Tapped 1/4-28 ports in a stainless valve need a flat floor for their fittings, which a tap can't leave. A pressed-in insert forms it.

Depths are from the port's mouth:
- The floor is at 6.5 mm. Thread and tap run-out reach 8.4 mm, with a core of 5.5 mm.
- A reamed bore of 5.5 mm follows, to 10.5 mm.
- A drill's 118° cone starts at 11 mm, 5.3 mm across, and narrows to a 1.2 mm passage.
- A fitting presses on the floor with 400 N. Nothing may leak past the insert at 50 bar.
- A tube of 1/16 inch (1.59 mm) must stop on the floor, and the flow must not be narrowed.
- Water, methanol and acetonitrile touch it.
- 1,950 are needed a year.

The fitting's own force can do the sealing below as well as above. So the nose has the drill's 118° cone and touches it only out to 3.5 mm across. On that ring, 8.5 mm² in plan, 400 N make 47 MPa if all of it gets there, far above the liquid's 5. A nose bearing on the full 5.3 mm would have less than half of that.

PPS-GF40 resists these solvents and keeps its shape under load. I turn it from bar, bore and nose in one chucking, and face the top fine because the fitting seals there. The bore is 1.2 mm, so the tube can't enter.

At 5.56 mm outside, the insert has 0.06 mm of interference and grips over 1.8 mm of the reamed bore. A tapered lead-in, 1.3 mm long, starts it. The interference is 1.1 % of the diameter, which is a lot for a stiff plastic, so pressing must be tested for cracks.

The grip can also keep the fitting's force from the nose. With a modulus of some 6 GPa the insert presses on the bore with about 90 MPa; over 32 mm² and with a friction of 0.2, that holds about 570 N, more than the fitting's 400. So the nose gets its load in the press: once it meets the cone, I press on until the force is 400 N above what sliding took. The grip then holds the nose down, and as it relaxes, the fitting's force comes through. A leak test at 50 bar must show that this is enough.

The part in build123d (millimetres):

```python
"""Port seat. The flat floor of a port, at z = 0, with the port's mouth toward +z. Its nose seals in the drill's cone, right round the passage."""

from build123d import *

PORT_DEPTH = 6.5
PORT_BORE = 5.5
PORT_DRILLED = 11
SEAT_GRIP, SEAT_LAND_D, SEAT_NOSE_L = 0.06, 3.5, 1.3  # 400 N on the land press it into the drill's cone with 47 MPa
PASSAGE_D = 1.2  # the seat's bore, as wide as the valve's passage below it; the floor round it stops the tube
EDGE = 0.3
REAM_STOCK = 0.2
DRILL_POINT = 0.3  # its length, in diameters


def half_section(points):
    """The section of a turned piece, from (radius, z) points."""
    with BuildSketch(Plane.XZ) as section:
        Polygon(*points, align=None)
    return section.sketch


SEAT_D = PORT_BORE + SEAT_GRIP
SEAT_TIP_Z, SEAT_LAND_Z = (PORT_DEPTH - PORT_DRILLED - DRILL_POINT * (PORT_BORE - REAM_STOCK - d) for d in (PASSAGE_D, SEAT_LAND_D))
SEAT_NOSE = [(PASSAGE_D / 2, SEAT_TIP_Z), (SEAT_LAND_D / 2, SEAT_LAND_Z), (SEAT_D / 2, SEAT_LAND_Z + SEAT_NOSE_L)]  # land, lead-in
SEAT_TOP = [(SEAT_D / 2 - EDGE, 0), (SEAT_D / 2, -EDGE)]

with BuildPart() as seat:
    revolve(half_section([*SEAT_NOSE, *SEAT_TOP[::-1], (PASSAGE_D / 2, 0)]), Axis.Z)

result = seat.part
```
